Please design the cover that closes the underside of a drone's motor arm and keeps three 0.7 mm wires inside. We build 100,000 aircraft a year with one each.

Take the arm's hinge axis as datum, with x along the arm, y toward the motor's side and z up from the knuckle's lower face. The knuckle is 10.4 mm across. From x = 10 the beam is centred on y = 5.7, 10.6 mm wide outside and 8.6 inside, or 6.4 inside as far as x = 26. Nearer the hinge it cranks toward the knuckle: its sides run straight from y = 0.4 and 11 at x = 10 to y = -2 and 8.8 at x = 5.9. It ends in a round cup at x = 84.6, 18.5 mm outside and 16.5 inside.

The finished underside is at z = 0 as far as x = 25.3 and drops to -3.2 by x = 29.3. The arm's open edge lies 1.2 mm above that. In the cup, the motor's deck is at z = 3.3; four screw heads hang 1.6 mm below it, out to 6.5 mm from the centre.

On the beam's centre line the arm offers a 1.4 x 5 mm tapping screw from above at x = 72.3, seat z = 4.4, and a boss for another from below at x = 34, face z = 0.4. The cover takes knocks in a 1 m drop.

The cover is a 1.2 mm ABS plate that follows the arm's stepped underside, starting 0.7 mm clear of the knuckle. It is injection moulded, since it needs bosses and lips on its inner face.

A plate held by two screws alone could shift under a sideways knock. A sleeve 16.2 mm across therefore stands in the 16.5 mm cup and passes the knock into it. Its 1.2 mm wall leaves about 0.4 mm to the motor's screw heads, and it stops 0.3 mm below the deck. A gap on the hinge side lets the wires through.

Along the beam, two lips 1.3 mm high sit 0.1 mm inside the arm's walls and keep the long edges in line.

The outer boss rises to z = 3.4 and takes the screw from above in a 1.1 mm pilot hole. The inner screw enters from below, with its head sunk in a well, so nothing stands out of the underside.

The model, in CadQuery:

```python
"""Rear cover left."""

import math
import cadquery as cq

WALL, THIN, RIB = 1.1, 1.0, 1.1
DRAFT = 1
FIT = 0.1  # play between mouldings that are put together
SMALL = dict(length=5, pilot=1.1, clear=1.7, well=3.2, boss=3.1)
ARM_HALF, ARM_LOW, ROOT_LOW = 5.3, -3.2, 0
ROOT_END = 10
KNUCKLE_D = 10.4
CUP_D, CUP_TOP, CUP_BLEND, COVER_SCREW, COVER_SCREW_IN = 18.5, 7.8, 3, 12.3, 34
REAR = dict(length=84.6, offset=5.7, step=25.3)
STEP_RUN, COVER_T, COVER_BOSS_TOP, COVER_WELL_TOP = 4, 1.2, 3.4, 0.4  # covers under the arms
CUP_SLEEVE_TOP = 3


def span(u0, u1, v0, v1):
    return [(u0, v0), (u1, v0), (u1, v1), (u0, v1)]


def around(at, size):
    return span(at[0] - size[0] / 2, at[0] + size[0] / 2, at[1] - size[1] / 2, at[1] + size[1] / 2)


def inset(points, by):
    """The outline, given counterclockwise, moved inward, with mitred corners."""
    normals = []
    for (u0, v0), (u1, v1) in zip(points, points[1:] + points[:1]):
        run = math.hypot(u1 - u0, v1 - v0)
        normals.append(((v0 - v1) / run, (u1 - u0) / run))
    moved = []
    for (u, v), m, n in zip(points, normals[-1:] + normals[:-1], normals):
        k = by / (1 + m[0] * n[0] + m[1] * n[1])
        moved.append((u + k * (m[0] + n[0]), v + k * (m[1] + n[1])))
    return moved


def tapered(points, start, end, draft=DRAFT):
    """The outline at level start, drawn to level end; it shrinks on the way by the draft."""
    lean = abs(end - start) * math.tan(math.radians(draft))
    return (
        cq.Workplane("XY", origin=(0, 0, start))
        .polyline(points).close()
        .workplane(offset=end - start)
        .polyline(inset(points, lean)).close()
        .loft(ruled=True)
    )


def peg(at, start, end, d, draft=DRAFT):
    """A round boss or core pin, d across at level start; it shrinks on the way to level end by the draft."""
    length = abs(end - start)
    base, way = cq.Vector(at[0], at[1], start), cq.Vector(0, 0, math.copysign(1, end - start))
    if not draft:
        return cq.Workplane(obj=cq.Solid.makeCylinder(d / 2, length, base, way))
    tip = d / 2 - length * math.tan(math.radians(draft))
    return cq.Workplane(obj=cq.Solid.makeCone(d / 2, tip, length, base, way))


length, mid = REAR["length"], -REAR["offset"]
outer, inner = (length - COVER_SCREW, mid), (COVER_SCREW_IN, mid)
top = ARM_LOW + COVER_T

# the beam with its cranked root, and the motor cup
plan = [
    (-2.4, -4.4),
    (ROOT_END, mid - ARM_HALF),
    (length, mid - ARM_HALF),
    (length, mid + ARM_HALF),
    (ROOT_END, mid + ARM_HALF),
    (3.6, 3.4),
]
beam = tapered(inset(plan, -0.06), ARM_LOW - 0.5, CUP_TOP)
cup = peg((length, mid), ARM_LOW - 0.5, CUP_TOP, CUP_D)

# the rounds between the beam's sides and the motor cup
across = ARM_HALF + CUP_BLEND
back = math.sqrt((CUP_D / 2 + CUP_BLEND) ** 2 - across ** 2)
blends = (
    cq.Workplane("XY", origin=(0, 0, ARM_LOW - 0.5))
    .polyline([(length - back, mid - across), (length, mid), (length - back, mid + across)])
    .close()
    .extrude(CUP_TOP - ARM_LOW + 0.5)
)
for side in (1, -1):
    blends = blends.cut(
        peg((length - back, mid + side * across), ARM_LOW - 0.5, CUP_TOP, 2 * CUP_BLEND + 0.06, -DRAFT)
    )

# the stepped sheet under the arm
step, shift = REAR["step"], 0.35 * COVER_T
start = KNUCKLE_D / 2 + 0.6 + FIT
sheet = (
    cq.Workplane("XZ")
    .polyline([
        (start, ROOT_LOW),
        (step, ROOT_LOW),
        (step + STEP_RUN, ARM_LOW),
        (120, ARM_LOW),
        (120, top),
        (step + STEP_RUN + shift, top),
        (step + shift, ROOT_LOW + COVER_T),
        (start, ROOT_LOW + COVER_T),
    ])
    .close()
    .extrude(40, both=True)
)
piece = beam.union(cup).union(blends).intersect(sheet)

# screw bosses
piece = piece.union(peg(outer, COVER_BOSS_TOP, top, SMALL["boss"], -DRAFT))
piece = piece.union(peg(inner, COVER_WELL_TOP, top, SMALL["well"] + 2 * THIN, -DRAFT))

for side in (1, -1):  # locating lips
    at = ((inner[0] + outer[0]) / 2, mid + side * (ARM_HALF - THIN - FIT - RIB / 2))
    piece = piece.union(tapered(around(at, (outer[0] - inner[0] - 10, RIB)), top, top + 1.3))

# stands in the motor cup, and passes sideways knocks on the cover into it
sleeve_d = CUP_D - 2 * THIN - 3 * FIT
sleeve = (
    peg((length, mid), top, CUP_SLEEVE_TOP, sleeve_d)
    .cut(peg((length, mid), top, CUP_SLEEVE_TOP, sleeve_d - 2 * 1.2, -0.5))
    .cut(tapered(span(length - 12, length - 4, mid - ARM_HALF, mid + ARM_HALF), top, CUP_SLEEVE_TOP, -DRAFT))
)
piece = piece.union(sleeve)

# counterbore and clearance hole for the inner screw
seat = COVER_WELL_TOP - THIN
piece = piece.cut(peg(inner, seat, ARM_LOW - 1, SMALL["well"], -DRAFT))
piece = piece.cut(peg(inner, seat - 0.1, seat + WALL + 0.2, SMALL["clear"], 0))

# the cored hole for the outer tapping screw
piece = piece.cut(
    peg(outer, COVER_BOSS_TOP + 0.01, COVER_BOSS_TOP - (SMALL["length"] - THIN + 0.6), SMALL["pilot"], 0.5)
)

result = piece.mirror("XZ")
```
